- Keeps a sprayer's liquid tank from lifting off its deck at one end.
- Two slotted rails run along the tank, one at each side, with centrelines at ±147.5 mm and 45 mm wide. Each has a slot for M8 nuts in its underside.
- The tank's top is flat, 246 mm wide, and lies 6 mm below the rails' undersides. It must not be clamped, as it swells and shrinks.
- A filler neck of 102 mm radius stands on the tank. This part's centreline crosses 136 mm from the neck's middle.
- It has to slide in and out sideways with the tank in place, since the tank comes out for cleaning.
- Load: 100 N upward, spread over the tank's width, when someone tugs at the lid.
- Spray and dew. 20 a year.

The 6 mm gap rules out a folded edge or a section, because the part must slide through it. A flat strip 3.04 mm thick does, and leaves 2.9 mm above the tank so that nothing is clamped.

The strip is 26 mm wide. Between screws 295 mm apart, 100 N spread over 246 mm gives 4.3 N m. The section modulus is 26 × 3.04² / 6 = 40 mm³, so the stress is 107 MPa. 5052-H32 yields at about 190 MPa and stands the wet uncoated. The near edge stays 21 mm from the neck.

Laser cutting gives the outline, the 3 mm corners and both 9 mm holes in one go. At 336 mm long, the strip ends 2 mm inside the rails' outer faces, so nothing sticks out to catch a sleeve.

The part in CadQuery (millimetres):

```python
"""Tank bar."""

import cadquery as cq

SHEET = 3.04
CLEAR = {3: 3.4, 4: 4.5, 5: 5.5, 6: 6.6, 8: 9, 12: 13.5}
PROFILE = 45
HALF = PROFILE / 2
FRAME_W = 340
POST_X = FRAME_W / 2 - HALF
DECK_W = 336
TANK_BAR_W = 26
CORNER_R = 3

result = (
    cq.Workplane("XY")
    .rect(DECK_W, TANK_BAR_W)
    .extrude(SHEET)
    .edges("|Z")
    .fillet(CORNER_R)
    .faces(">Z")
    .workplane(origin=(0, 0, SHEET))
    .pushPoints([(-POST_X, 0), (POST_X, 0)])
    .hole(CLEAR[8])
)
```
